A transformer's ratio switch has rows of fixed contacts on a 12 mm insulating board, and 9000 of these contacts are needed a year. They sit at 22 mm pitch in 10.2 mm holes. On the front, a flat copper bridge slides from one pair to the next with no voltage on it and presses on each contact with 20 N; on the back, a 16 mm² copper lead is soldered on. A spring washer and M10 nut, together 10.6 mm thick, hold the contact in the board. It carries 33 A, or 0.56 kA for 2 s in a fault, and neighbours can differ by about 1 kV, all under hot oil.

One turned brass piece is contact, bolt and cable socket in line, so there is no extra joint in the current's path.

The head is 16 mm across and 6 mm thick. At 22 mm pitch that leaves 6 mm of oil between neighbouring heads. Behind the board the gap is tighter: the nuts measure up to 18.5 mm over their corners and leave 3.5 mm. There 1 kV makes 0.3 kV/mm, which oil bears easily. Its rim has a 1 mm chamfer, so the sliding bridge rides up onto it and does not catch. The face is silvered to keep the contact resistance low.

The M10 shank runs 24 mm from the head: 12 mm of board, 10.6 mm of washer and nut, and a short cone. Beyond it the barrel is only 8 mm across, so the nut passes over it. A 5.5 mm bore, 12 mm deep, takes the lead and its solder. C360 turns quickly from bar, which suits this number.

The model, in build123d:

```python
"""Tap stud. A contact head, an M10 shank and a barrel for the lead."""

from build123d import *

TAP_D = 10
TAP_HEAD_D, TAP_HEAD_H, TAP_THREAD_L, TAP_BARREL_D, TAP_BARREL_BORE, TAP_L = 16, 6, 24, 8, 5.5, 36


def outline(*corners, plane=Plane.XZ):
    """A closed outline through corners (u, v) or (u, v, radius)."""
    with BuildSketch(plane) as sketch:
        with BuildLine():
            Polyline(*[corner[:2] for corner in corners], close=True)
        make_face()
        for u, v, radius in (corner for corner in corners if len(corner) == 3):
            fillet(sketch.vertices().sort_by_distance((u, v, 0))[0], radius)
    return sketch.sketch


def rims(shape, *heights):
    """The round edges about the Z axis at those heights, the smallest first."""
    circles = shape.edges().filter_by(GeomType.CIRCLE)
    return circles.filter_by(lambda edge: any((edge.arc_center - Vector(0, 0, z)).length < 0.01 for z in heights)).sort_by(SortBy.RADIUS)


head, shank, barrel = TAP_HEAD_D / 2, TAP_D / 2, TAP_BARREL_D / 2
with BuildPart() as stud:
    revolve(outline((0, -TAP_HEAD_H), (head, -TAP_HEAD_H), (head, 0), (shank, 0), (shank, TAP_THREAD_L - shank + barrel),
                    (barrel, TAP_THREAD_L), (barrel, TAP_L), (0, TAP_L)), Axis.Z)
    chamfer(rims(stud, -TAP_HEAD_H), 1)
    with Locations((0, 0, TAP_L)):
        Hole(TAP_BARREL_BORE / 2, TAP_L - TAP_THREAD_L)

result = stud.part
```
